- Job: the transverse spar of a seeding drone. It carries four rotors, ten seeders and two legs.
- Datum: mid-length, x along the spar, z up.
- All fittings are slit clamps bored 35.1 mm: centre clamps at x = ±60 (40 long), rotor mounts at ±540 and ±1,200 (56 long), leg sockets at ±755, seeders every 250 from ±125 to ±1,125.
- End plugs fill the outer mounts' bores from x = 1,220.5 outward.
- An M4 screw keys each fitting except the seeders', level with the axis: from behind at the rotors, from the front at ±60 and ±755.
- Four motor leads with 16 x 8 mm plugs enter at x = 0 from the front. Each leaves upward through its mount, which is open over 28 x 16.
- Hard landing: 680 N up at each leg, 86 N down at each seeder, 21 N at each rotor.
- Outdoors, wet. 20 a year.

The clamps fix the outside at 35 mm, so wall, material and openings are left to choose. The worst bending is between the centre clamps: 680 x 0.695 - 86 x 2.825 - 21 x 1.62 = about 196 N m. A 1.5 mm wall has 1,268 mm³, which gives 155 MPa. In 7075-T6 that is about a third of yield, and leaves room for vibration at the openings.

It is sawn from drawn tube to 2,440 mm, so each end stops just short of its plug. Four slots of 24 x 12 on top let the plugs out, with 2 mm to spare for a grommet inside the mount's opening. Thrust puts that side in compression. The 40 x 12 slot for all four leads is at the front, on the neutral axis, because bending is high at the centre. The eight 4.1 mm key holes lie on the neutral axis too. Slots are routed and holes drilled in a jig, then the tube is anodised black.

CAD program (build123d, mm):

```python
"""Boom."""

from build123d import *

TUBE_D, TUBE_WALL = 35, 1.5
TUBE_L = 2440  # its ends lie within the outer motor mounts
ROTOR_IN, ROTOR_OUT = 540, 1200
ROTOR_AT = (-ROTOR_OUT, -ROTOR_IN, ROTOR_IN, ROTOR_OUT)
SLOT_W = 12
MOTOR_SLOT = 24
LOOM_SLOT = 40
KEY_HOLE = 4.1
BOOM_CLAMP_X = (-60, 60)
LEG_X = 755
ADD = Mode.ADD
CUT = Mode.SUBTRACT
ON_BASE = (Align.CENTER, Align.CENTER, Align.MIN)


def rod(d, start, end, mode=ADD, end_d=None):
    """A cylinder, or a cone that ends at end_d."""
    way = Vector(end) - Vector(start)
    with Locations(Plane(start, z_dir=way)):
        if end_d is None:
            Cylinder(d / 2, way.length, align=ON_BASE, mode=mode)
        else:
            Cone(d / 2, end_d / 2, way.length, align=ON_BASE, mode=mode)


def prism(sketch, start, end, plane=Plane.XY, mode=ADD):
    extrude(plane.offset(start) * sketch, amount=end - start, dir=plane.z_dir, mode=mode)


def slot(length, width, at=(0, 0), turn=0):
    with BuildSketch() as sketch:
        with Locations(at):
            SlotOverall(length, width, rotation=turn)
    return sketch.sketch


MOTOR_SLOTS = [(x, MOTOR_SLOT, 0) for x in ROTOR_AT]
BOOM_SLOTS = [*MOTOR_SLOTS, (0, LOOM_SLOT, 90)]
BOOM_KEYS = [(x, 1) for x in ROTOR_AT] + [(x, -1) for x in (*BOOM_CLAMP_X, -LEG_X, LEG_X)]
slots = BOOM_SLOTS
keys = BOOM_KEYS

with BuildPart() as part:
    with BuildSketch(Plane.YZ):
        Circle(TUBE_D / 2)
        Circle(TUBE_D / 2 - TUBE_WALL, mode=CUT)
    extrude(amount=TUBE_L / 2, both=True)
    for x, length, turn in slots:
        prism(slot(length, SLOT_W, (x, 0)), 0, TUBE_D, Plane(Rot(turn, 0, 0)), CUT)
    for x, side in keys:
        rod(KEY_HOLE, (x, 0, 0), (x, side * TUBE_D, 0), CUT)

result = part.part
```
